The lid of a plywood instrument case holds a monitor and stays open by friction hinges of 2 N m each. Every hinge leaf is 40 mm wide and fixed through the 4 mm wall by two 3 mm rivets, 24 mm apart and 21 mm from the wall's rim; prying pulls each rivet with about 50 N. Design what keeps those rivets from tearing through the wood, on the inside of the wall. A metal rim channel covers the first 8 mm of the wall there, and the electronics chassis begins 6 mm behind it. Four leaves a case make 800 a year.

A rivet's tail is only about 5 mm across, and plywood crushes under it in time. A plate under both tails spreads the pull over 40 × 32 mm of wood.

It is cut by laser from 2 mm 5052 sheet, which with the rivet tails stays well inside the 6 mm of free depth. It is glued in place before riveting, so nobody has to hold it behind the wall.

The two 3.2 mm holes lie 24 mm apart. The plate reaches 12 mm from them toward the rim, which ends it 1 mm short of the rim channel, and 20 mm the other way, where there is room. It is as wide as the hinge leaf. The corners have a 3 mm radius.

The part in FreeCAD (millimetres):

```python
"""Hinge backing. Takes the tails of a leaf's rivets, which lie on the x axis, and spreads their pull over the plywood."""

import FreeCAD as App
import Part
from FreeCAD import Vector

RIVET_HOLE = 3.2
HINGE_W = 40
FITTING_PITCH = 24
BACKING_H, BACKING_T, BACKING_UP = 32, 2, 12  # a plate inside the wall behind each leaf

plate = Part.makeBox(HINGE_W, BACKING_H, BACKING_T, Vector(-HINGE_W / 2, BACKING_UP - BACKING_H, 0))
plate = plate.makeFillet(3, [e for e in plate.Edges if e.BoundBox.ZLength > BACKING_T / 2])
for k in (-1, 1):
    plate = plate.cut(Part.makeCylinder(RIVET_HOLE / 2, BACKING_T, Vector(k * FITTING_PITCH / 2, 0, 0)))

result = plate
Part.show(result)
```
